This beam spans the front of a 48 kg mower and carries its two casters. Datum: mower's middle, drive axle (y rearward), ground.

Caster housings bolt to its front face, y -432, at x ±439, each with two M6 screws 18 mm apart at z 133. The screws can only be driven from behind. A bump loads a wheel with 240 N upward, up to 110 mm ahead of the beam's middle. Aluminium side plates (outer faces at x ±246) and rails (x ±88 to ±93) meet the rear face at y -402. Covers screw on above, at z 153, with M5 at x 0 and ±350. A nose plate screws on below, at z 113, with M5 at x ±60 and ±300. A plug 19 mm wide must pass through at x -108, z 128. Blade deflectors stand at x ±475. It gets wet daily. Quantity: 150 a year.

The wheels stand ahead of the beam, so it is twisted as well as bent. An open section would be weak in twist; a closed tube isn't. I take 30 × 40 × 3 mm tube of 6063-T6, which welds to the aluminium frame, and saw it to 940 mm.

At the side plate the bump gives 240 N × 193 mm = 46 Nm, or 11 MPa. The twist of 26 Nm adds 4 MPa of shear. Both are low even for metal softened by welding.

The caster screws' heads sit inside the tube, on its front wall. Holes of 11.5 mm in the rear wall let head and key through. The 3 mm walls are thin for M5 threads, so the seven cover and nose plate holes are 7 mm, for rivet nuts. A 20 mm hole through both walls passes the plug. All holes are drilled in a jig.

The part in CadQuery (millimetres):

```python
"""Front beam."""

import cadquery as cq

NOSE_Y = -568
SIDES = (-1, 1)
T3 = 3.04
CLEAR = {3: 3.4, 4: 4.5, 5: 5.5, 6: 6.6, 8: 9}
RIVET_NUT_D = 7
SILL_Z = 156
STRIP_Y = -417
STRIP_SCREWS = (-350, 0, 350)
CASTER_X = 439
BEAM, BEAM_X, BEAM_TOP = (30, 40, 3), 470, SILL_Z - T3
BEAM_BOTTOM = BEAM_TOP - BEAM[1]
BLOCK_BOLTS = 18
BLOCK_BOLT_Z = 133
BLOCK_ACCESS = 11.5
COMB_SCREWS = (-300, -60, 60, 300)
HUB_AT = (-108, -459)
TRUNK_Z = 128
CABLE_HOLE = 20  # a plug passes it

w, h, wall = BEAM
bolts = [(s * CASTER_X + dx, BLOCK_BOLT_Z) for s in SIDES for dx in (-BLOCK_BOLTS / 2, BLOCK_BOLTS / 2)]

beam = (
    cq.Workplane("YZ")
    .center(STRIP_Y, BEAM_TOP - h / 2)
    .rect(w, h)
    .rect(w - 2 * wall, h - 2 * wall)
    .extrude(BEAM_X, both=True)
)
for z, screws in ((BEAM_TOP, STRIP_SCREWS), (BEAM_BOTTOM, COMB_SCREWS)):
    beam = beam.cut(
        cq.Workplane("XY", origin=(0, STRIP_Y, z))
        .pushPoints([(x, 0) for x in screws])
        .circle(RIVET_NUT_D / 2)
        .extrude(1.5 * wall, both=True)
    )
beam = beam.cut(
    cq.Workplane("XZ")
    .pushPoints(bolts)
    .circle(CLEAR[6] / 2)
    .pushPoints([(HUB_AT[0], TRUNK_Z)])
    .circle(CABLE_HOLE / 2)
    .extrude(-NOSE_Y)
)
beam = beam.cut(cq.Workplane("XZ").pushPoints(bolts).circle(BLOCK_ACCESS / 2).extrude(-STRIP_Y))

result = beam
```
